A ball launcher is tilted by a worm gearmotor through one pair of gears. The driving gear is to be designed; lengths are from the motor's mounting face.

- It meshes with a plastic sector: module 1.5, 20 degrees, 120 teeth to the full circle, 8 mm wide, lying 11 to 19 mm from the face. The axes are 102.75 mm apart.
- Motor shaft: 8 mm, ends at 15 mm, with a flat 3 mm off its axis from 3 mm on.
- The motor is screwed to the far side of a 3 mm wall, so the gear must start beyond 3 mm.
- Torque: up to 3.5 N·m, when a ball's recoil kicks back through the sector.
- It turns slowly and often reverses, without grease.
- It must come off with a hexagon key. 2,000 a year.

The axes' distance fixes the tooth count: 2 × 102.75/1.5 − 120 = 17. That is also about the fewest that a 20 degree hob cuts without weakening the roots.

At a pitch radius of 12.75 mm, 3.5 N·m is 275 N on a tooth. Over 8 mm of width that bends the root with about 75 MPa, which free-cutting steel carries easily, and steel runs well dry against a plastic partner. The teeth are thinned by 0.15 mm so that the mesh never binds.

A hub, 18 mm across and 7.5 mm long, stands toward the motor and starts 0.5 mm clear of the wall. It is smaller than the teeth's root circle, so the hob runs out freely over it. Its M4 set screw bears on the shaft's flat, through 5 mm of thread. The blank is turned and reamed first, then hobbed, tapped and zinc plated.

The part in CadQuery (millimetres):

```python
"""Pinion. Its hub stands on z = 0, which lies 3.5 mm from the motor's mounting face, and z runs away from the motor; the set screw bears on the shaft's flat from +x."""

import math
import cadquery as cq

GEAR_SHAFT = 8
MODULE = 1.5
PINION_TEETH = 17
GEAR_W = 8
PINION_HUB, PINION_HUB_L, BACKLASH = 18, 7.5, 0.15


def polar(r, angle):
    return r * math.cos(math.radians(angle)), r * math.sin(math.radians(angle))


def tooth_outline(workplane, teeth):
    """Involute teeth, 20 degrees, thinned by the backlash; tooth 0 stands on the x axis."""
    pitch = MODULE * teeth / 2
    base, root, tip = pitch * math.cos(math.radians(20)), pitch - 1.25 * MODULE, pitch + MODULE
    involute = lambda r: math.degrees(math.tan(a := math.acos(min(base / r, 1))) - a)
    half = lambda r: 90 / teeth - math.degrees(BACKLASH / 2 / pitch) + involute(pitch) - involute(r)
    low = max(base, root)
    radii = [low + (tip - low) * k / 4 for k in range(5)]
    outline = workplane.moveTo(*polar(root, -half(low)))
    for n in range(teeth):
        at = 360 * n / teeth
        if n > 0:
            outline = outline.lineTo(*polar(root, at - half(low)))
        rising = [polar(r, at - half(r)) for r in radii]
        falling = [polar(r, at + half(r)) for r in reversed(radii)]
        outline = (
            outline.lineTo(*rising[0])
            .spline(rising[1:], includeCurrent=True)
            .lineTo(*falling[0])
            .spline(falling[1:], includeCurrent=True)
            .lineTo(*polar(root, at + half(low)))
        )
    return outline.close()


PINION_SCREW_Z = PINION_HUB_L / 2

gear = tooth_outline(cq.Workplane("XY", origin=(0, 0, PINION_HUB_L)), PINION_TEETH).extrude(GEAR_W)
hub = cq.Workplane("XY").circle(PINION_HUB / 2).extrude(PINION_HUB_L).faces("<Z").edges().chamfer(0.5)
bore = cq.Workplane("XY").circle(GEAR_SHAFT / 2).extrude(PINION_HUB_L + GEAR_W)
screw_hole = cq.Workplane("YZ", origin=(0, 0, PINION_SCREW_Z)).circle(4 / 2).extrude(PINION_HUB)

result = gear.union(hub).cut(bore).cut(screw_hole)
```
